The back of a robot's wrist is closed by a small cap over a motor's encoder. Coolant mist and oil must not get in at the joint between cap and wrist, which swings through 240° all day.

- Both mating faces are flat; the cap's, slightly the smaller, has this outline, centred on the wrist axis: |y/30.5|^2.9 + |z/31.5|^2.9 = 1 (mm)
- The cap's rim is 4 mm wide, with 11 mm bosses round its screws
- Two M4 screws at y,z = (-20,-21) and (20,21), tightened to 1.5 N m
- The gap between the faces, once tightened, is to be 0.85 mm
- The inside must stay open; the motor ends 15 mm short of the wrist's face and does not reach into it
- The seal is replaced whenever the cap has been off; 200 a year for new arms

Oil and coolant point to NBR. A 1 mm sheet squeezed to 0.85 mm gives 15% compression, enough to take up the marks of a faced casting without crushing the rubber.

The cap's rim is the narrower of the two faces, so the band follows it: from 0.5 mm inside the outline to 4 mm inside. Nothing should stick out to catch chips, and rubber spreads: squeezed to 0.85 mm, the 3.5 mm band grows by 3.5/0.85 - 3.5 = 0.62 mm, half of it outward. That is 0.31 mm, or 0.46 mm at mid-height, and stays inside the cap's edge. A band that started at 0.2 mm would stand about 0.14 mm proud of the cap, or 0.3 mm at mid-height. Round each screw the band grows into an 11 mm pad that matches the cap's boss, with a 4.5 mm hole. The screw then presses on rubber backed by metal on both sides. The corners where pad and band meet are rounded by 1 mm, because a sharp notch is where thin rubber tears when it is pulled off.

The shape is flat and has one thickness, so it is simply cut from sheet. Two screws leave the other two corners least pressed, and the seal there is still to be tested.

CAD program (build123d, mm):

```python
"""Wrist gasket. It lies flat: x and y here are the wrist's y and z, and z runs from the cap to the wrist."""

import math
from collections import namedtuple
from build123d import *

ELBOW_RISE = 30
J4 = (0, ELBOW_RISE)  # the axis on which the forearm rolls: y and z in the elbow housing, from the elbow's own axis
CENTRE = (0, 0)
GASKET = 1
BOSS = 11  # round a cover screw
SHOULDER_CROWN = 34
ARM_CROWN = 25
ELBOW_HALF, ELBOW_R, ELBOW_REAR, ELBOW_FRONT, CAP_DEPTH = 51, 52, -58, 99.5, 48
FORE_CROWN = 23
WRIST_REAR = -50
WRIST_CAP_DEPTH = 22
SHOULDER_SIDE = [
    (-5, 188, -14, 253, 0), (30, 188, -2, 258, 0), (53, 190, 5, 262, 0.3), (61, 204, 9, 268, 0.9), (61, 240, 14, 280, 1), (61, 283, 24, 300, 1),
    (65, 321, 40, 328, 0.8), (77, 354, 55, 358, 0.4), (87, 380, 66, 383, 0.1), (91, 408, 70, 407, 0), (82, 441, 63, 430, 0), (56, 467, 45, 447, 0),
    (20, 476, 20, 453, 0), (-15, 467, -4, 447, 0), (-41, 441, -20, 428, 0), (-51, 406, -29, 400, 0), (-50, 373, -35, 372, 0), (-56, 344, -44, 347, 0),
    (-71, 320, -56, 324, 0), (-87, 301, -64, 304, 0.5), (-91, 278, -66, 282, 0.9), (-91, 251, -65, 263, 0.9), (-86, 225, -59, 250, 0.7),
    (-69, 201, -48, 246, 0.2), (-41, 190, -32, 248, 0)]
ARM_SIDE = [
    (-24, 499, -24, 518, 0), (3, 506, -3, 522, 0), (22, 516, 8, 529, 0), (28, 537, 11, 548, 0), (30, 572, 12, 577, 0), (38, 610, 18, 612, 0),
    (51, 645, 29, 649, 0), (68, 673, 46, 681, 0), (81, 700, 59, 705, 0), (82, 728, 63, 726, 0), (70, 754, 57, 744, 0), (47, 772, 42, 756, 0),
    (18, 778, 22, 759, 0), (-12, 771, 1, 752, 0), (-38, 751, -15, 736, 0), (-61, 716, -32, 706, 0), (-78, 673, -48, 668, 0), (-90, 631, -60, 630, 0),
    (-93, 595, -64, 595, 0), (-88, 558, -62, 560, 0), (-75, 526, -56, 534, 0), (-59, 510, -48, 523, 0), (-43, 500, -38, 517, 0)]
FORE_SIDE = [
    (225, -40, 225, -19, 0), (265, -43, 267, -24, 0), (305, -47, 305, -29, 0), (339, -49, 335, -31, 0), (365, -42, 352, -25, 0), (383, -24, 361, -14, 0),
    (389, 0, 364, 0, 0), (382, 24, 361, 14, 0), (364, 42, 352, 24, 0), (339, 48, 335, 28, 0), (305, 50, 305, 28, 0), (265, 51, 265, 29, 0),
    (220, 52, 220, 31, 0), (180, 54, 182, 34, 0), (151, 54, 159, 35, 0.2), (136, 47, 148, 31, 0.7), (123, 24, 144, 19, 1), (116, 0, 143, 5, 1),
    (122, -22, 144, -6, 1), (134, -42, 148, -14, 0.7), (153, -47, 161, -17, 0.2), (186, -42, 189, -18, 0)]
FLANK = [(0, 0, 0), (0.16, 0.015, 0.1), (0.32, 0.06, 0.21), (0.48, 0.17, 0.35), (0.64, 0.35, 0.5), (0.8, 0.58, 0.68), (0.93, 0.81, 0.86), (1, 1, 1)]
WRIST_ROWS = [(WRIST_REAR - 4, 30.5, 31.5, 31.5, 2.9), (-38, 32, 36, 36, 2.9), (-20, 33, 40.5, 40.5, 2.9), (-2, 32, 42, 42, 2.9)]
ELBOW_ROWS = [(ELBOW_REAR - 5, -69, 41), (-30, -70, 42), (0, -71, 42), (28, -71, 42), (52, -69, 40), (72, -62, 38), (86, -47, 40), (95, -29, 48), (ELBOW_FRONT + 4, -21, 51)]
SHOULDER_SCREWS = [(54, 461, 15), (-36, 437, 15), (79, 376, 15), (-49, 347, 18), (-85, 255, 7), (53, 198, 4), (-29, 195, 10), (56, 297, 4)]
ARM_SCREWS = [(43, 767, 12), (-36, 744, 10), (74, 697, 10), (-74, 667, 10), (36, 624, 12), (-87, 608, 10), (23, 565, 12), (-25, 505, 12)]
FORE_SCREWS = [(147, 47, 9.5), (125, 0, 5.5), (146, -41.6, 5.5), (262, 45.5, 9.5), (262, -37, 9.5), (361, 37.5, 9.5), (361, -37.5, 9.5)]
CAP_SCREWS = [(24, 68.5, 12), (-24, 68.5, 12), (28, -47, 13), (-28, -47, 13)]  # y, z
WRIST_CAP_SCREWS = [(-20, -21, 7), (20, 21, 7)]
COVER_THREAD = 4
Thread = namedtuple("Thread", "pitch clear head key")
THREAD = {3: Thread(0.5, 3.4, 5.5, 2.5), 4: Thread(0.7, 4.5, 7, 3), 5: Thread(0.8, 5.5, 8.5, 4), 6: Thread(1, 6.6, 10, 5), 8: Thread(1.25, 9, 13, 6)}


def way(up):
    return Vector(*[float(up[0] + "1") * (up[1] == k) for k in "XYZ"])


def spot(up, at, h):
    """The point h along the side `up`, at the other two coordinates `at`."""
    a, b = at[:2]
    return Vector({"X": (0, a, b), "Y": (a, 0, b), "Z": (a, b, 0)}[up[1]]) + way(up) * h


def polar(at, r, angle):
    return (at[0] + r * math.cos(math.radians(angle)), at[1] + r * math.sin(math.radians(angle)))


def inset(points, d):
    """A counter-clockwise smooth outline moved inward by d, one number or one for each point."""
    out = []
    for k, (before, here, after) in enumerate(zip(points[-1:] + points[:-1], points, points[1:] + points[:1])):
        u, v = (Vector(*here[:2]) - Vector(*before[:2])), (Vector(*after[:2]) - Vector(*here[:2]))
        along = (u / u.length**2 + v / v.length**2).normalized() * (d[k] if isinstance(d, list) else d)
        out.append((here[0] - along.Y, here[1] + along.X))
    return out


def curve(up, points, h, stretch=4):
    """A closed smooth outline, in stretches of so many points, or in one."""
    count, spots = len(points), [spot(up, p, h) for p in points]
    if not stretch:
        return Wire([Edge.make_spline(spots, periodic=True, parameters=list(range(count + 1)))])
    slopes = [Vector()] * count
    for _ in range(24):
        slopes = [((spots[(k + 1) % count] - spots[k - 1]) * 3 - slopes[(k + 1) % count] - slopes[k - 1]) / 4 for k in range(count)]
    stretches = [[k % count for k in range(first, min(first + stretch, count) + 1)] for first in range(0, count, stretch)]
    return Wire([Edge.make_spline([spots[k] for k in s], [slopes[s[0]], slopes[s[-1]]], parameters=list(range(len(s))), scale=False) for s in stretches])


def flank(rows, crown):
    """The levels of a cover's outside, from its seam at 0 to its flat face."""
    return [(crown * h, [(x + (fx - x) * (full + (lean - full) * k), z + (fz - z) * (full + (lean - full) * k)) for x, z, fx, fz, k in rows]) for h, full, lean in FLANK]


def egg(belly, r):
    """The elbow housing's section: a barrel round J4 over a narrower belly."""
    low = (0, belly + r)
    lean = math.degrees(math.asin(min((ELBOW_R - r) / max(ELBOW_RISE - low[1], 1), 0.25)))
    under = [polar(low, r, a) for a in (-90, -65, -40)]
    over = [polar(J4, ELBOW_R, a) for a in (2, 31, 60, 90)]
    apart = 8 * max(1 - (ELBOW_RISE - low[1]) / 40, 0)  # at the round front
    a, b = polar(low, r, -lean - 6 - apart), polar(J4, ELBOW_R, -lean - 6 + apart)
    side = [*under, ((a[0] * 6 + b[0]) / 7, (a[1] * 6 + b[1]) / 7 - 1), ((a[0] + b[0] * 3) / 4 + 0.5, (a[1] + b[1] * 3) / 4 + 1), *over]
    points = side + [(-y, z) for y, z in side[-2:0:-1]]
    return [(y * (ELBOW_HALF - 0.6) / ELBOW_R, z) for y, z in points]


def squircle(half, top, bottom, power):
    """A section between an ellipse and a rectangle."""
    points = []
    for c, s in (polar(CENTRE, 1, a) for a in range(-90, 270, 15)):
        r = (abs(c) ** power + abs(s) ** power) ** (-1 / power)
        points.append((half * r * c, (top if s > 0 else bottom) * r * s))
    return points


def dome(section, depth, wall=0):
    """The levels of a rounded cap on a section, or of its inside."""
    ys, zs = zip(*section)
    middle, high, start = (max(zs) + min(zs)) / 2, (max(zs) - min(zs)) / 2, math.sin(math.radians(3))
    return [((depth - wall) * (rise - start) / (1 - start), [(y * size * (1 - wall / max(ys)), middle + (z - middle) * size * (1 - wall / high)) for y, z in section])
            for size, rise in (polar(CENTRE, 1, a) for a in (3, 14, 26, 38, 50, 61, 71, 79, 85))]


DOMES = {"cap": (egg(*ELBOW_ROWS[0][1:]), CAP_DEPTH), "wrist cap": (squircle(*WRIST_ROWS[0][1:]), WRIST_CAP_DEPTH)}
COVERS = {
    "shoulder": (flank(SHOULDER_SIDE, SHOULDER_CROWN), SHOULDER_SCREWS),
    "arm": (flank(ARM_SIDE, ARM_CROWN), ARM_SCREWS),
    "forearm": (flank(FORE_SIDE, FORE_CROWN), FORE_SCREWS),
    "cap": (dome(*DOMES["cap"]), CAP_SCREWS),
    "wrist cap": (dome(*DOMES["wrist cap"]), WRIST_CAP_SCREWS)}
kind = "wrist cap"

levels, screws = COVERS[kind]
side = levels[0][1]
with BuildPart() as gasket:
    with BuildSketch():
        add(Face(curve("+Z", inset(side, 4), 0)))
        with Locations([s[:2] for s in screws]):
            Circle(BOSS / 2, mode=Mode.SUBTRACT)
        fillet([v for v in vertices() if any(abs(math.dist((v.X, v.Y), s[:2]) - BOSS / 2) < 0.001 for s in screws)], 1)
        opening = faces()
        add(Face(curve("+Z", inset(side, 0.5), 0)))  # leaves room for the squeezed rubber to spread
        add(opening, mode=Mode.SUBTRACT)
        with Locations([s[:2] for s in screws]):
            Circle(THREAD[COVER_THREAD].clear / 2, mode=Mode.SUBTRACT)
    extrude(amount=GASKET)

result = gasket.part
```
